The forearm of a robot arm has two upright aluminium side plates, 10 mm thick and 89 mm apart inside, with pivots 500 mm apart. This part joins their upper edges, which lie 42 mm above the line through the pivots, and with a tie at the belly it makes the pair act as one box. Measured from the elbow axis, it may start at 0 but must stay clear of the next link's head, which turns about the far pivot with a radius of 38 mm. The forearm carries 1.1 kNm of bending at the elbow, and about 0.7 kNm of twist when the arm slews against an obstacle. It works outdoors; 12 are made a year.

The sides are weldable aluminium, so the back is 6061 plate, TIG welded between them. I make it 8 mm thick and 89 mm wide. With the belly about 140 mm below, bending puts 1.1 kNm / 0.14 m = 7.9 kN into its 712 mm², or 11 MPa, which is little even for welded 6061.

It runs 470 mm from the elbow axis. Its lower front corner is then 45 mm from the far pivot, 7 mm clear of the next link's head.

Three pairs of tabs, 24 mm long, reach 10 mm into notches in the sides. They set height and position without a welding jig, which suits 12 a year, and are dressed flush afterwards. The whole outline, tabs included, is one laser cut.

The model, in build123d:

```python
"""Forearm back. y runs toward the far pivot and z up. The origin is at mid-length on the underside,
235 mm from the elbow axis and 34 mm above the line through the pivots."""

import math
from build123d import *

PLATE = 10
BACK_T = 8
FOREARM_HALF = 54.5
TAB = 24
TAB_PITCH = 210
FOREARM_BACK = 470


def tabs(length):
    """Where the tabs of a welded plate lie, from its start."""
    count = math.ceil(length / TAB_PITCH)
    return [round(length * (k + 0.5) / count) for k in range(count)]


def tabbed(half, length, start=0):
    """A sketch of a plate between two sides, with its tabs."""
    with BuildSketch() as web:
        with Locations((0, start + length / 2)):
            Rectangle(2 * (half - PLATE), length)
        with Locations(*[(0, start + at) for at in tabs(length)]):
            Rectangle(2 * half, TAB)
    return web.sketch


half = FOREARM_HALF
length = FOREARM_BACK
t = BACK_T
start = -FOREARM_BACK / 2

with BuildPart() as web:
    extrude(tabbed(half, length, start), t)

result = web.part
```
